A toy robot must hold its arm up with the power off, and this worm does the holding. It drives a 24-tooth acetal gear of module 1 and 20°, 12.85 mm in tip radius, whose axle crosses 16 mm from the worm's own; one turn moves the gear by one tooth. It sits on a 4.8 mm cross axle with 1.8 mm ribs, pushed through by hand, between two bearing walls 16.2 mm apart and two cheeks 10.7 mm apart. In one place it lies between two such gears. It turns at up to 370 rpm, dry, under thrust of up to 31 N. Needed: 250,000 a year.

One tooth a turn means a single start with a lead of π mm. The pitch radius is 16 − 12 = 4 mm, so the lead angle is atan(π / (2π × 4)) = 7.1°. Friction above about 0.12 then stops the gear from driving the worm, save in two short stretches a turn, beside the mould's split.

The thread is 9.7 mm across and clears the cheeks. Its root radius of 3.1 mm clears the gear's tips by 0.05 mm and leaves 0.67 mm of plastic over the bore's crests, or 0.65 mm at the mould's split. At 15.8 mm long, the worm has 0.4 mm between the walls, and its flat ends take the thrust.

PA6 is chosen because acetal rubbing on acetal wears faster. The cross bore carries the torque on its flanks, and a 1 mm ring of crush ribs holds the worm on its axle.

The injection mould splits along the axis, with a slide from each end for the bore. A plain thread would catch in it. At the root, 22° round from the split, such a thread has climbed 0.19 mm while its flank has fallen away by only 0.09 mm, so one side of the groove would overhang by 0.1 mm. That side is therefore cut back along the mould's pull, over 36° from the split at the tip and 57° at the root, and each half pulls straight off. The cut is up to 0.13 mm deep, with 0.02 mm in it for halves that don't quite match.

Twice a turn, this gives the gear up to 0.1 mm more play each way, or half a degree each way. Where the cut runs out, the thread climbs at up to 14° and needs friction of about 0.24 to hold. A worm that stops there may slip, but the stretch after it climbs at 7.1° or less and stops it, after about 1° of the gear. The thread's thin run-outs are cut back at both ends, as they would break off.

The model, in FreeCAD:

```python
"""Worm. Right-handed, one start; the groove crosses the x axis at z = 0."""

import math
import FreeCAD as App
import Part
from FreeCAD import Vector

PITCH = 8
PLAY = 0.1  # each side of an element stands this far inside its grid
BORE_PLAY = 0.05  # of an axle in a cross bore
RING_GRIP = 0.09  # of the ring of four crush ribs that holds it endwise
RING = 1
CRUSH_W = 0.25
AXLE_D = 4.8
AXLE_RIB = 1.8
LEAD_IN = 0.3
PRESSURE_ANGLE = 20
WORM_R = 4
WORM_L = 2 * PITCH - 2 * PLAY
WORM_ROOT = 3.1
WORM_TIP = 4.85
WORM_LEAD = math.pi
WORM_GAP = 1.85  # between its flanks at the pitch line
WORM_BLUNT = (1.7, 1)  # the thread's feather edges are cut back at both ends
WORM_SPARE = 0.02  # by which the relief at the mould's split is larger than the groove
SHORT = 1  # degrees by which each half turn of the groove stops short of the split, inside the relief
ORIGIN = Vector(0, 0, 0)
X = Vector(1, 0, 0)
Z = Vector(0, 0, 1)


def block(x, y, z):
    """A box centred on the origin."""
    return Part.makeBox(x, y, z, Vector(-x / 2, -y / 2, -z / 2))


def rod(radius, length, seam):
    """A cylinder along z, centred on the origin, with its seam at that angle from the x axis."""
    return Part.makeCylinder(radius, length, Vector(0, 0, -length / 2)).rotated(ORIGIN, Z, seam)


def cross(length, less=0):
    """A cross axle of that length, or a bore that much smaller."""
    rib = AXLE_RIB - less / 2
    arms = block(PITCH, rib, length).fuse(block(rib, PITCH, length)).removeSplitter()
    return arms.common(rod((AXLE_D - less) / 2, length, 45))


def crush_ribs(ring):
    """The ring of a cross bore: a crush rib bears on each crest of the axle."""
    strips = block(PITCH, CRUSH_W, ring).fuse(block(CRUSH_W, PITCH, ring)).removeSplitter()
    return strips.cut(rod((AXLE_D - RING_GRIP) / 2, 2 * ring, 45))


def cross_mouth():
    """The lead-in of a cross bore under the face z = 0: its flanks turn an axle's ribs into line."""
    top = AXLE_RIB / 2 + 2 * LEAD_IN
    bottom = AXLE_RIB / 2 - LEAD_IN
    section = Part.makePolygon([
        Vector(-PITCH / 2, -bottom, -2 * LEAD_IN),
        Vector(-PITCH / 2, bottom, -2 * LEAD_IN),
        Vector(-PITCH / 2, top, LEAD_IN),
        Vector(-PITCH / 2, -top, LEAD_IN),
        Vector(-PITCH / 2, -bottom, -2 * LEAD_IN),
    ])
    arm = Part.Face(section).extrude(Vector(PITCH, 0, 0))
    arms = arm.fuse(arm.rotated(ORIGIN, Z, 90)).removeSplitter()
    cone = Part.makeCone(AXLE_D / 2 - LEAD_IN, AXLE_D / 2 + 2 * LEAD_IN, 3 * LEAD_IN, Vector(0, 0, -2 * LEAD_IN))
    return arms.common(cone.rotated(ORIGIN, Z, 45))


def cross_bore(length, ring=RING):
    """Along z through a piece of that length, with its gripping ring about z = 0."""
    bore = cross(length, -BORE_PLAY).cut(crush_ribs(ring))
    mouth = cross_mouth().translated(Vector(0, 0, length / 2))
    return bore.fuse([mouth, mouth.rotated(ORIGIN, X, 180)])


def width(r):
    return WORM_GAP / 2 + (r - WORM_R) * math.tan(math.radians(PRESSURE_ANGLE))


def groove_section(deep, out, spare=0):
    """The groove's outline in the plane y = 0."""
    return Part.makePolygon([
        Vector(deep, 0, -width(deep) - spare),
        Vector(out, 0, -width(out) - spare),
        Vector(out, 0, width(out) + spare),
        Vector(deep, 0, width(deep) + spare),
        Vector(deep, 0, -width(deep) - spare),
    ])


def along_thread(shape, angle):
    """The shape, screwed along the thread by that angle."""
    return shape.rotated(ORIGIN, Z, angle).translated(Vector(0, 0, WORM_LEAD * angle / 360))


out = WORM_TIP + 0.15
path = Part.Wire(Part.makeHelix(WORM_LEAD, WORM_LEAD * (180 - 2 * SHORT) / 360, WORM_R))
groove = path.makePipeShell([groove_section(WORM_ROOT, out)], True, True)

# the mould splits at y = 0 and pulls along y: there the groove's section runs on straight
relief = Part.Face(groove_section(WORM_ROOT / 2, out, WORM_SPARE))
relief = relief.translated(Vector(0, -WORM_TIP, 0)).extrude(Vector(0, 2 * WORM_TIP, 0))
relief = relief.cut(rod(WORM_ROOT - WORM_SPARE, PITCH, 180))

feather = Part.makeBox(PITCH, PITCH, PITCH, Vector(-WORM_BLUNT[0], 0, WORM_L / 2 - WORM_BLUNT[1]))
feather = feather.cut(rod(WORM_ROOT + 0.05, 3 * WORM_L, -90))

part = rod(WORM_TIP, WORM_L, 45)
# the groove meets the split twice a turn
part = part.cut([along_thread(relief, 180 * half) for half in range(-5, 6)])
part = part.cut([along_thread(groove, 180 * half + SHORT) for half in range(-6, 6)])
part = part.cut([feather, feather.rotated(ORIGIN, X, 180)])
part = part.cut(cross_bore(WORM_L))

result = part
Part.show(result)
```
